Acid drips must not creep between the frame of our synthesizer and its removable shell. This seal closes that seam at the front of each side; one shape should serve left and right, 160 pieces a year.

Frame and shell are parallel planes, nominally 0.5 apart. A round shim, 8 across, sets the gap, and is picked from 0.3 to 0.8 thick to suit the shell's width; its centre is 40 behind the machine's front edge and 48 above the floor, which are the datums. The frame is made of three pieces:

- a front cover, 4 thick, its side straight from 12.5 up to 48.5 above the floor;
- a deck with its top at 52;
- a side wall on the deck, beginning 43 behind the front edge and rising to 67.

The shell slides on from behind and comes off for repairs.

The seal has to follow three edges in one piece, because a joint would leak. I cut it from closed-cell silicone sponge, which takes up no liquid.

The sheet is half as thick again as the shim fitted, from 0.45 to 1.2, so it is squeezed by a third in every gap, and the shim stops it from being crushed further. One thickness can't serve them all: sheet of 0.75, which suits the 0.5 gap, would stand 0.05 clear of the shell in a gap of 0.8 and leak, and in one of 0.3 it would be squeezed by 60%. So the shim is picked first, and the seal is then cut to match. The program works the thickness out from `SHIM_T`, which is set to the nominal 0.5; the outline is the same for all. One leg, 3 wide, runs down the front cover and ends at 13, where the cover's side is still straight. A strip 4 wide follows the deck's upper edge. It dips under the shim in an arc with 0.1 of clearance and then climbs the side wall to 67. The front stays 1 back from the machine's edge, so the sponge doesn't show.

Flat sheet cut by laser needs no tool, and the same outline turned over fits the other side. The seal is glued to the frame with silicone adhesive, or the shell would drag it along as it slides on.

CAD program (CadQuery, mm):

```python
"""Side gasket. Closes the seam to the shell along the deck, up the side wall and down the front cover; the shim is its stop. Lies flat, the machine's y and z as x and y: x runs rearward from the middle of the machine's depth, so its front edge is at x = -95, and y is the height above the floor"""

import cadquery as cq

DEPTH = 190
FRONT_Y = -DEPTH / 2
SHIM_D = 8
SHIM_T = 0.5  # of the shim fitted, from 0.3 to 0.8: set it before the sheet is chosen
SPONGE_T, SPONGE_BACK, GASKET_W, GASKET_Z = 1.5 * SHIM_T, 1, 4, 13  # closed-cell sponge in the deck's seams, half as thick again as the shims; set back from the front; wide; lower end
SIDE_SCREWS = [(-55, 48), (75, 58)]  # y, z
DECK_Z = 52
FASCIA_T = 4
BAY_Z = 67

front, (y, z), notch = FRONT_Y + SPONGE_BACK, SIDE_SCREWS[0], SHIM_D / 2 + 0.1
outer = notch + GASKET_W

gasket = (
    cq.Workplane("XY")
    .moveTo(front, GASKET_Z)
    .lineTo(FRONT_Y + FASCIA_T, GASKET_Z)
    .lineTo(FRONT_Y + FASCIA_T, z)
    .lineTo(y - outer, z)
    .threePointArc((y, z - outer), (y + outer, z))
    .lineTo(y + outer, BAY_Z)
    .lineTo(y + notch, BAY_Z)
    .lineTo(y + notch, z)
    .threePointArc((y, z - notch), (y - notch, z))
    .lineTo(y - notch, DECK_Z)
    .lineTo(front, DECK_Z)
    .close()
    .extrude(SPONGE_T)
)

result = gasket
```
